A fitter reaches a robot's drive belts through windows in their housing, to guide each belt onto its pulley and measure its tension. In service each window must be closed against fingers and grinding grit. Datum: the window's centre.

- Window: 80 x 36 mm, corner radius 12 mm.
- Machined flat round it: 118 x 48 mm, corner radius 12 mm; it ends against a step about 3.5 mm high on one long side, which falls along both ends to almost nothing at the other.
- Two M5 threads in the flat, 50 mm either side of the centre on the long axis.
- It has to survive knocks from tools and be handled without gloves.
- Two for each robot, 2,000 a year.

A flat plate is all this needs. It measures 116 x 46 mm, 1 mm inside the machined flat on every side, with 11 mm corners that follow those of the flat. It overlaps the window by 5 mm along the long edges and by 18 mm at the ends, where the two 5.5 mm screw holes lie.

S235, 3 mm thick, is stiff enough to stay flat between two screws and shrug off a dropped spanner. The plate is laser-cut and then tumbled, which takes the sharpness off its edges. There is no gasket: metal on metal keeps out grit, though not the finest dust.

CAD program (CadQuery, mm):

```python
"""Belt cover."""

import cadquery as cq


def both(v):
    return -v, v


COVER_T = 3
WINDOW_COVER = (116, 46)
WINDOW_SCREWS = both(50)

cover = (
    cq.Workplane("XY")
    .rect(*WINDOW_COVER)
    .extrude(COVER_T)
    .edges("|Z")
    .fillet(11)
    .faces(">Z")
    .workplane(origin=(0, 0, COVER_T))
    .pushPoints([(x, 0) for x in WINDOW_SCREWS])
    .hole(5.5)
)

result = cover
```
